A child's foot drives the front wheel of a tricycle through this part, one on each side. Datum: the spindle's axis and the middle of its free length.

- The spindle is a 12.7 mm zinc-plated steel rod, free for 81 mm between two 20 mm washers. The part turns on it.
- It must work either way up, under wet shoes.
- Nothing may reach more than 46 mm from the spindle's axis, or it comes too near the floor.
- Load: 312 N, which may rest near one end.
- It stands in sun, rain and frost, and gets knocked on paving.
- No regular oiling.
- 20,000 a year.

A plastic body can run straight on the steel rod without oil, and it won't rust. I injection mould it in polypropylene, a UV-stabilised copolymer that takes knocks.

It is 80 mm long, which leaves 1 mm of end play. The sides bow out to 66 mm at the middle, and it is 21 mm thick, so its farthest corner is 34.5 mm from the axis. It is the same above and below the middle plane, so either face serves.

The body is an open oval frame, so water and mud fall through the middle; the pockets above the web hold a little until the pedal is turned over. The frame is 10 mm wide, made of two 2.5 mm walls with a thin web and 1.5 mm ribs between them. The rib edges grip the shoe, and the walls stay even enough to mould well.

The 13 mm bore runs only through the two end bars, formed by a side core from each end. With all the load on one bar, the pressure is 312 / (12.7 x 10) = 2.5 MPa.

The model, in CadQuery:

```python
"""Pedal. An open frame of two walls with ribs between them for grip; the spindle lies along y."""

from math import radians, tan
import cadquery as cq

SIDES = (-1, 1)
PEDAL_L, PEDAL_W, PEDAL_END, PEDAL_H, PEDAL_RIM, PEDAL_DRAFT = 80, 66, 46, 21, 10, 1
PEDAL_BORE, PEDAL_CORNER, PEDAL_WALL, PEDAL_RIB, PEDAL_RIBS = 13, 13, 2.5, 1.5, 6


def pedal_outline(inset, z=0):
    """Straight ends and bowed sides."""
    x, y = PEDAL_END / 2, PEDAL_L / 2
    plane = cq.Workplane("XY", origin=(0, 0, z))
    outline = (
        plane.moveTo(-x, -y)
        .lineTo(x, -y)
        .threePointArc((PEDAL_W / 2, 0), (x, y))
        .lineTo(-x, y)
        .threePointArc((-PEDAL_W / 2, 0), (-x, -y))
        .close()
        .val()
    )
    outline = outline.fillet2D(PEDAL_CORNER, outline.Vertices())
    if inset:
        outline = outline.offset2D(-inset)[0]
    return cq.Workplane("XY", origin=(0, 0, z)).newObject([outline]).toPending()


def pedal_pin(side):
    """The bore at one end, with draft for the side core that forms it."""
    start, length = PEDAL_L / 2 - PEDAL_RIM - 1, 4 * PEDAL_RIM
    return cq.Workplane(
        obj=cq.Solid.makeCone(
            PEDAL_BORE / 2,
            PEDAL_BORE / 2 + length * tan(radians(0.6)),
            length,
            pnt=cq.Vector(0, side * start, 0),
            dir=cq.Vector(0, side, 0),
        )
    )


bore = True

half = PEDAL_H / 2
depth = half - PEDAL_WALL / 2
top = cq.Workplane("XY", origin=(0, 0, half))

# the walls and ribs left between the pockets thicken towards the floor
inner_wall = pedal_outline(PEDAL_RIM - PEDAL_WALL, half).extrude(-depth, taper=-PEDAL_DRAFT)
ribs = (
    top.rarray(1, (PEDAL_L - 2 * PEDAL_RIM - 2 * PEDAL_WALL) / (PEDAL_RIBS - 1), 1, PEDAL_RIBS)
    .rect(PEDAL_W, PEDAL_RIB)
    .extrude(-depth, taper=-PEDAL_DRAFT)
)
spine = top.rect(PEDAL_BORE / 2, PEDAL_L).extrude(-depth, taper=-PEDAL_DRAFT)
bosses = cq.Workplane("XZ").circle(PEDAL_BORE / 2 + PEDAL_WALL).extrude(PEDAL_L / 2, both=True)  # bosses round the bore

pockets = (
    pedal_outline(PEDAL_WALL, half)
    .extrude(-depth, taper=PEDAL_DRAFT)
    .cut(inner_wall)
    .cut(ribs)
    .cut(spine)
    .cut(bosses)
)

pedal = (
    pedal_outline(0)
    .extrude(half, taper=PEDAL_DRAFT)
    .cut(pedal_outline(PEDAL_RIM, half).extrude(-half, taper=PEDAL_DRAFT))
    .cut(pockets)
    .mirror("XY", union=True)
)
if bore:
    for s in SIDES:
        pedal = pedal.cut(pedal_pin(s))

result = pedal
```
